An inspector must be able to look into our compressor's air tank from both ends, and each opening must then shut tight again. That takes two of these per tank, 1,600 a year.

The part sits in a 76.4 mm round hole in the crown of a dished head, which is 5 mm P355 steel. Take the top of the crown's outer surface as datum, as it was before the hole was cut: the sealing face lies 11 mm outside it, which is 12.2 mm outside the hole's rim, square to the tank's axis. A bought G2 plug closes the opening. Its thread is 20 mm long, and its collar, 70 mm across, seals on that face.

The tank works at up to 11 bar and is tested with water at 16.5 bar. The thread itself doesn't seal, so the water reaches the seal under the collar and pushes on the plug with up to π/4 · 70² · 1.65 = 6,350 N. Inside there is damp air and condensate.

A G2 thread needs more depth than a 5 mm head can give, so this is a separate ring, welded into the head. It is turned from thick S235 tube, which welds well to P355 and saves boring out a 60 mm core.

- **Outside, 76 mm:** it drops into the 76.4 mm hole with 0.2 mm all round. Outside the thread, 8.2 mm of wall remain, and the end face is flat out to 74 mm, so the plug's 70 mm collar lies wholly on it.
- **Length, 24 mm:** the plug's 20 mm thread ends 4 mm short of the inner end.
- **Weld:** in the water test, pressure pushes on the whole ring with π/4 · 76² · 1.65 = 7,500 N. A 5 mm fillet with a 3.5 mm throat then sees 7,500/(π · 76 · 3.5) = 9 MPa.

A 0.5 mm chamfer leads the plug in. The ring is painted with the tank, its thread and the sealing face under the collar masked: paint there would chip as the plug is undone, and let air past the seal.

The model, in FreeCAD:

```python
"""End socket. Origin in the middle of the sealing face, 11 mm outside the crown; z points out of the tank."""

import FreeCAD as App
import Part
from FreeCAD import Vector

G2_D = 59.61
G2_PORT = 24
END_SOCKET_D = 76

edge = 1
lead_in = 0.5
bore_r = G2_D / 2  # G2 inspection opening
outer_r = END_SOCKET_D / 2

# A closed profile of (radius, z), turned about z.
profile = [
    (bore_r, -G2_PORT),
    (bore_r, -lead_in),
    (bore_r + lead_in, 0),
    (outer_r - edge, 0),
    (outer_r, -edge),
    (outer_r, -G2_PORT + edge),
    (outer_r - edge, -G2_PORT),
]
points = [Vector(r, 0, z) for r, z in profile]
face = Part.Face(Part.makePolygon(points + points[:1]))

result = face.revolve(Vector(0, 0, 0), Vector(0, 0, 1), 360)
Part.show(result)
```
